A camera head tilts on two trunnions and must stay where a hand puts it. One of these closes each bearing.

Datum: hinge axis, x toward the cameras.
- Trunnion: 15.96 mm diameter. The fork holds its front half in a 16 mm seat that ends at x 0.
- Fork cheek: 15.7 mm wide along the axis, 30 mm high.
- Two M3 threads in the cheek, at z ±11.3, pointing along x. Each screw has a 5.5 mm head and three disc springs, 6 mm across, which press with 120 N.
- The joint should slip at about 1 N m for each bearing, and hold that setting as it wears.
- Outdoors; 120 a year.

The friction comes from the springs, so this half must float. Its flat face ends 0.6 mm short of the fork, so it never rests there. Two screws' 240 N press the trunnion on both halves: with a friction of 0.25, 2 x 240 x 0.25 x 8 mm gives about 1 N m.

It is a half ring of 6061 with a 16 mm bore and a 15 mm outer radius, as high as the cheek and as wide. Seat and outline are milled in one pass from the side, so they stay concentric.

From the back, 6.5 mm counterbores sink springs and screw heads, with 3.9 mm of floor below them. They break out through the round outside, since the screws must sit close to a 16 mm pin in a 30 mm cap.

The model, in CadQuery:

```python
"""Head cap. At 0.1 N m each screw presses its springs with 120 N: the head slips at about 2 N m, 30 N on the housing."""

import cadquery as cq

CLEAR = {2.5: 2.9, 3: 3.4, 4: 4.5, 5: 5.5, 6: 6.6, 8: 9}  # ISO 273 medium
CLAMP_GAP = 0.6
SIDE_PLAY = 0.3
HEAD_HUB_HALF = 13
HEAD_PIN_D = 16
FORK_HALF = 29
FORK_R = 15
FORK_SCREW_Z = 11.3
SIDES = (1, -1)

HEAD_CHEEK = HEAD_HUB_HALF + SIDE_PLAY
HEAD_CAP_Y = (HEAD_CHEEK + FORK_HALF) / 2
HEAD_CAP_SEAT, HEAD_CAP_BORE = 4.5, 6.5

cap = (
    cq.Workplane("XZ")
    .circle(FORK_R)
    .circle(HEAD_PIN_D / 2)
    .extrude(FORK_HALF - HEAD_CAP_Y, both=True)
    .intersect(cq.Workplane("XY").box(50, 50, 50).translate((-CLAMP_GAP - 25, 0, 0)))
)

screws = cq.Plane(origin=(-FORK_R, 0, 0), xDir=(0, 0, 1), normal=(-1, 0, 0))
cap = (
    cap.copyWorkplane(cq.Workplane(screws))
    .pushPoints([(s * FORK_SCREW_Z, 0) for s in SIDES])
    .cboreHole(CLEAR[3], HEAD_CAP_BORE, FORK_R - HEAD_CAP_SEAT, depth=FORK_R)
)

result = cap
```
